We need the upright that carries one end of a suspension pivot in a delivery robot. Two of them stand either side of a swinging arm, with 40 mm between their inner faces.

Take the pivot axis as datum. The base plate's top is 43 mm below it. A frame rail, 40 mm wide, runs above the arm with its underside 112 mm and its top 137 mm up; its sides are flush with the uprights' inner faces. Each upright holds a flanged bush of 24 mm outside diameter, whose barrel reaches 6 mm in from the inner face. The two bushes must line up. A frame leg stands 52 mm in front of the axis, so stay within 50 mm either way.

With one wheel carrying its whole corner over a sill, an upright takes up to 4,600 N vertically. It also takes 300 N sideways when a wheel scrubs. Indoor use, 600 a year.

The upright has to tie the pivot to both the base plate and the rail, so I make it a plain plate welded at both ends. S235 welds easily and is laser-cut from 6 mm sheet, which matches the bush's 6 mm barrel.

It is 44 mm wide and 170 mm high. It starts on the base plate and ends 127 mm above the pivot, so it overlaps the rail's side by 15 mm for the weld.

The 24 mm bore leaves 20 mm of width, and both loads meet there. Vertically that is at most 4,600 N / 120 mm² = 38 N/mm². Sideways, with both ends held, 300 N at the pivot gives about 3.7 N m on 120 mm³, or 31 N/mm² more. S235 carries the sum. The bush bears on its seat with 4,600 / (24 x 6) = 32 N/mm².

Welding would pull two finished bores out of line. The blank is therefore cut without its bore, and each pair is drilled and reamed together once the frame is welded.

The part in CadQuery (millimetres):

```python
"""Cheek. One of the pair that carries a rocker, welded to the base plate and to a side of the rail. Origin on the pivot."""

import cadquery as cq

BASE_Z = 53
BASE_T = 4
FRAME_Z = 237
BASE_TOP = BASE_Z + BASE_T
WHEEL_R = 100
CHEEK = (44, 6)
PIVOT_BUSH = (24, 8, 28, 2)

wide, t = CHEEK
bottom, top = BASE_TOP - WHEEL_R, FRAME_Z - 10 - WHEEL_R

result = (
    cq.Workplane("XZ")
    .moveTo(0, (bottom + top) / 2)
    .rect(wide, top - bottom)
    .moveTo(0, 0)
    .circle(PIVOT_BUSH[0] / 2)
    .extrude(t / 2, both=True)
)
```
